A light vehicle's rear axle swings on two arms; this is the arm. It joins a pivot eye, a 32 mm round boss 30 mm long, to a 50 mm axle tube. Their axes are parallel and 347 mm apart. Both are welded to the arm, and one part must fit left and right.

With the pivot as datum and the line to the axle as x, a brace is welded to the arm's inner face from x = 25 to 95 mm and takes the side force beyond there. A driver for an M8 socket screw must pass through at x = 302, 15 mm below the line.

At the pivot the arm sees up to 1.5 kN along it, 0.55 kN up or down and 0.8 kN sideways. Road spray; 60 a year.

Up-and-down load grows toward the axle, so the arm tapers: 24 mm high at the pivot, 78 mm at the axle. It is laser-cut from 10 mm S355 plate, flat and the same for both sides.

The axle tube passes through a 50.3 mm hole with about 14 mm of plate round it, and can be welded on both faces. At the pivot the plate ends in a hollow of 16 mm radius that fits the eye.

A 14 mm hole lets the driver through. There the bending is 550 N × 302 mm = 166 N m, which gives about 25.5 MPa at the lower edge with the hole taken off, as the hole lies below the line and moves the neutral axis up by 3.7 mm. Side force bends the free 25 mm before the brace: 800 N × 25 mm on a section 28 × 10 mm is 43 MPa.

The model, in CadQuery:

```python
"""Trailing arm. From the pivot along x to the axle."""

import math
import cadquery as cq

AXLE_X = 565
TYRE_R = 210
TUBE = 40
LOW_Z = 140
BAY_X = (-180, 280)
CLEVIS_REACH = 25
EYE_D = 32
SWING = cq.Vector(BAY_X[0] - TUBE / 2 - CLEVIS_REACH, 268, LOW_Z)  # pivot of the rear axle
TRAILING_T = 10
TRAILING_R = 39
GEAR_LEAN = 45
AXLE_D = 50
FLANGE_SCREW_R = 48
FLANGE_TURN = 30

TRAILING_L = math.hypot(SWING.x + AXLE_X, SWING.z - TYRE_R)
TRAILING_RISE = math.degrees(math.atan2(TYRE_R - SWING.z, SWING.x + AXLE_X))

screw_angle = math.radians(GEAR_LEAN - FLANGE_TURN - 45 + TRAILING_RISE)
x, y = FLANGE_SCREW_R * math.cos(screw_angle), FLANGE_SCREW_R * math.sin(screw_angle)

axle_end = (
    cq.Workplane("XY", origin=(0, 0, -TRAILING_T / 2))
    .center(TRAILING_L, 0)
    .circle(TRAILING_R)
    .extrude(TRAILING_T)
)

result = (
    cq.Workplane("XY", origin=(0, 0, -TRAILING_T / 2))
    .polyline([(0, -12), (TRAILING_L, -TRAILING_R), (TRAILING_L, TRAILING_R), (0, 12)])
    .close()
    .extrude(TRAILING_T)
    .union(axle_end)
    .faces(">Z")
    .workplane(origin=(0, 0, 0))
    .pushPoints([(0, 0)])
    .hole(EYE_D)
    .pushPoints([(TRAILING_L, 0)])
    .hole(AXLE_D + 0.3)
    .pushPoints([(TRAILING_L - x, y)])
    .hole(14)  # for the driver, to a screw of the flange
)
```
